Design the piece that ties the moving end of an energy chain to a robot's arm. Use the arm's left side face as x 0, its underside as z 0, and the chain's screw line as y 0. The arm offers M4 threads in that face at y ±15, z 16. The chain's end is 40 mm wide, lies flat at z 43.6 with its centre at x −75, and takes two M4 screws from above at x −67 and −83.

A hood covers the arm's side from y 32 backward. Above z 45 it also runs forward over the bracket's place, 2 mm out from the arm's side. The chain and its leads put less than 1 kg on the bracket, and the arm accelerates at about 6 m/s². It works in oil mist. We fit one per robot, 200 a year.

A plain angle does this: one leg on the arm's side, the other reaching out under the chain to x −95, its outer edge. It is 50 mm long, which holds both M4 holes 30 mm apart and stays 7 mm clear of the hood behind it. The rounded bend passes more than 4 mm below the hood's upper part.

The load is small: 10 N of weight, and at worst 6 N more as the arm accelerates. At 16 N and 75 mm out, a 50 x 4 mm leg bends 16 x 75³/(3 x 210,000 x 267) = 0.04 mm. The upright leg is free for 28 mm above its screws, and its tilt adds 16 x 75² x 28/(210,000 x 267) = 0.04 mm, so the chain's end moves less than 0.1 mm. Thickness is chosen for the threads instead: 4 mm gives the chain's M4 screws more than five turns, so no nut has to be held under the chain.

DC01 is laser-cut, bent once with a 4 mm inside radius and tapped. The upright leg goes down to z 6, short of the arm's underside. Tumbling breaks the edges near the leads, and powder coat protects the steel.

The part in build123d (millimetres):

```python
"""Chain bracket. An angle on the arm's left side, x = 0, under the chain's moving end."""

import math
from build123d import *

def pairs(u, *heights):
    return [(side * u, v) for v in heights for side in (-1, 1)]


def polar(radius, *angles):
    return [(radius * math.cos(math.radians(a)), radius * math.sin(math.radians(a))) for a in angles]


def shifted(spots, du=0, dv=0):
    return [(u + du, v + dv) for u, v in spots]


CENTRE = [(0, 0)]
CLEAR = {3: 3.4, 4: 4.5, 5: 5.5, 6: 6.6, 8: 9, 10: 11}
THICK_SHEET = 4
CARRIER_H = 82
SLIDE_Z = 45
SLIDE_T = 20
CHAIN_X, CHAIN_W, CHAIN_H, CHAIN_PITCH, CHAIN_Y = -115, 40, 26, 45, -108
CHAIN_SCREWS = pairs(8, 0)
BENT_LINKS = 5
UPPER_LINKS = 5
ARM_W = 80
CHAIN_BRACKET_L, CHAIN_BRACKET_SPOTS = 50, pairs(15, 16)


def top(z, spots=CENTRE):
    return [Pos(x, y, z) for x, y in spots]


def right(x, spots=CENTRE):
    return [facing((x, y, z), (0, 1, 0), (1, 0, 0)) for y, z in spots]


def facing(origin, x_dir, z_dir):
    return Plane(origin, x_dir, z_dir).location


CUT = Mode.SUBTRACT
HANGING = (Align.CENTER, Align.CENTER, Align.MAX)


def across(y):
    """The sketch plane (x, z) at y; it extrudes toward -y."""
    return Plane.XZ.offset(-y)


def hole(places, d, depth):
    with Locations(*places):
        Cylinder(d / 2, depth, align=HANGING, mode=CUT)


def folded(plane, outside, thickness, depth):
    """Bent sheet with an inside radius of one thickness. The metal lies to the left of the line."""
    points = [Vector(*p) for p in outside]
    ways = [(b - a).normalized() for a, b in zip(points, points[1:])]
    normals = [Vector(-w.Y, w.X) for w in ways]
    mitres = [(a + b) / (1 + a.dot(b)) for a, b in zip(normals[:1] + normals, normals + normals[-1:])]
    inside = [p + m * thickness for p, m in zip(points, mitres)]
    with BuildSketch(plane) as section:
        Polygon(*points, *reversed(inside), align=None)
        for k in range(1, len(points) - 1):
            radii = (2, 1) if ways[k - 1].cross(ways[k]).Z > 0 else (1, 2)
            for corner, radius in zip((points[k], inside[k]), radii):
                fillet(section.vertices().sort_by_distance(corner)[0], radius * thickness)
    extrude(section.sketch, depth, dir=plane.z_dir)


def chain_headings(rolled=0):
    """The direction of each link, from the last lying one to the moving end, once so many links have rolled onto the chain's lower run."""
    step = 180 / BENT_LINKS
    return [180] * (1 + rolled) + [180 - step * (k + 0.5) for k in range(BENT_LINKS)] + [0] * (UPPER_LINKS + 1 - rolled)


def chain_pins():
    pins = [(CHAIN_Y, THICK_SHEET + (CHAIN_H - CARRIER_H) / 2)]
    for heading in chain_headings()[1:-1]:
        pins += shifted(polar(CHAIN_PITCH, heading), *pins[-1])
    return pins


CHAIN_PINS = chain_pins()
CHAIN_END_Z = CHAIN_PINS[-1][1] - CHAIN_H / 2 - SLIDE_Z - SLIDE_T

chain = CHAIN_X + ARM_W / 2
with BuildPart() as piece:
    folded(across(CHAIN_BRACKET_L / 2), [(0, 6), (0, CHAIN_END_Z), (chain - CHAIN_W / 2, CHAIN_END_Z)], THICK_SHEET, CHAIN_BRACKET_L)
    hole(right(0, CHAIN_BRACKET_SPOTS), CLEAR[4], THICK_SHEET)
    hole(top(CHAIN_END_Z, shifted(CHAIN_SCREWS, chain)), 4, THICK_SHEET)

result = piece.part
```
